- Carries a stepper motor's rotor and drives a coupling. Positions in mm from the rear end.
- Bearings, bore 8, 7 wide: at 0 to 7 and 30 to 37. The front one slides on over the output end.
- Spacer rings, bore 8.1: at 7 to 9 and 28 to 30.
- Two toothed steel cores, bore 9: at 9 to 17.5 and 19.5 to 28, pressed on from opposite ends.
- Between them a brittle ring magnet, bore 10.6, 2 +0 / -0.1 thick, magnetised along the axis. It must not take the pressing force, and its flux must go out through the cores.
- Coupling: bore 8, on the last 28 up to 66.8, with a round-ended key 3 x 3 x 14.
- Loads: 70 N sideways at 52.8, 15 N along, 0.7 N m.
- The rotor has 0.05 of air round it and is ground on this shaft.
- An assembly mandrel centres the rear end.
- 50,000 a year.

A magnetic shaft would carry the magnet's flux straight from core to core. Stainless 303 is practically non-magnetic and turns well.

A collar of 10.5 mm, exactly 2 mm wide, stands between the cores. It stops both of them, takes the press's force and centres the magnet. The core seats are 9.03 mm, to be knurled for the press fit.

The bearing journals are ground to 8.005 mm, and the output end to 7.99, so the front bearing slides over it. Undercuts of 7.6 mm beside the core seats give the grinding wheel run-out.

The side load puts 70 x 19.3 = 1,350 N mm on the shaft at the front bearing: 27 MPa. Between the bearings it bends by about 0.002 mm, little against 0.05.

The keyway is 3 wide, 14 long and 1.8 deep, and starts 1.5 mm from the tip. The rear end has a 2.5 mm centre hole for the mandrel.

The part in build123d (millimetres):

```python
"""Shaft. The rear end is z = 0, and the keyway faces +x."""

import math
from build123d import *

REAR_CAP_H = 10
STACK_H = 22
FRONT_CAP_H = 9.5
LEAD_IN = 0.3
SPIGOT_H = 0.8  # enters the stator's bore
SHEET_T = 0.5
CORE_SHEETS = 17
CORE_BORE_D = 9
MAGNET_T = 2
MAGNET_BORE_D = 10.6
SHAFT_D = 8
SHAFT_OUT = 28
SHAFT_CHAMFER = 0.4
KEYWAY_W, KEYWAY_L = 3, 14  # for a parallel key DIN 6885 A 3 x 3 x 14
KEYWAY_DEPTH = 1.8
KEYWAY_FROM_TIP = 1.5
OUTPUT_D = SHAFT_D - 0.01  # within 0 / -0.013; the front bearing slides over it
JOURNAL_D = SHAFT_D + 0.005  # k5, for 608 bearings
CORE_SEAT_D = CORE_BORE_D + 0.03  # before it is knurled for the cores' press fit
COLLAR_D = MAGNET_BORE_D - 0.1  # stops both cores and centres the magnet
UNDERCUT_D, UNDERCUT_W = 7.6, 1.5  # run-out for the grinding wheel
CENTRE_HOLE_D = 2.5
BEARING_W = 7
SPACER_L = 2
ROTOR_END_GAP = 0.9  # from the rear cap's spigot to the rear core
CORE_L = CORE_SHEETS * SHEET_T
ROTOR_L = 2 * CORE_L + MAGNET_T
STACK_TOP = REAR_CAP_H + STACK_H
FACE_Z = STACK_TOP + FRONT_CAP_H
ROTOR_Z = REAR_CAP_H + SPIGOT_H + ROTOR_END_GAP
REAR_BEARING_Z = ROTOR_Z - SPACER_L - BEARING_W
SHAFT_L = FACE_Z + SHAFT_OUT - REAR_BEARING_Z
SEAT_FROM = BEARING_W + SPACER_L
SEAT_TO = SEAT_FROM + ROTOR_L
COLLAR_FROM, COLLAR_TO = SEAT_FROM + CORE_L, SEAT_TO - CORE_L
JOURNAL_TO = SEAT_TO + SPACER_L + BEARING_W + 0.5
KEYWAY_Z = SHAFT_L - KEYWAY_FROM_TIP - KEYWAY_L / 2


def rise(run, angle):
    return run * math.tan(math.radians(angle))


c, journal, seat, neck, output = SHAFT_CHAMFER, JOURNAL_D / 2, CORE_SEAT_D / 2, UNDERCUT_D / 2, OUTPUT_D / 2
with BuildPart() as shaft:
    with BuildSketch(Plane.XZ):
        Polygon((0, CENTRE_HOLE_D / 2 / rise(1, 30)), (CENTRE_HOLE_D / 2, 0), (journal - c, 0), (journal, c),
                (journal, SEAT_FROM - UNDERCUT_W), (neck, SEAT_FROM - UNDERCUT_W), (neck, SEAT_FROM),
                (seat - LEAD_IN / 2, SEAT_FROM), (seat, SEAT_FROM + LEAD_IN),
                (seat, COLLAR_FROM), (COLLAR_D / 2, COLLAR_FROM), (COLLAR_D / 2, COLLAR_TO), (seat, COLLAR_TO),
                (seat, SEAT_TO - LEAD_IN), (seat - LEAD_IN / 2, SEAT_TO),
                (neck, SEAT_TO), (neck, SEAT_TO + UNDERCUT_W), (journal, SEAT_TO + UNDERCUT_W), (journal, JOURNAL_TO),
                (output, JOURNAL_TO), (output, SHAFT_L - c), (output - c, SHAFT_L), (0, SHAFT_L), align=None)
    revolve(axis=Axis.Z)
    with BuildSketch(Plane.YZ.offset(SHAFT_D / 2 - KEYWAY_DEPTH)):
        with Locations((0, KEYWAY_Z)):
            SlotOverall(KEYWAY_L, KEYWAY_W, rotation=90)
    extrude(amount=SHAFT_D, mode=Mode.SUBTRACT)

result = shaft.part
```
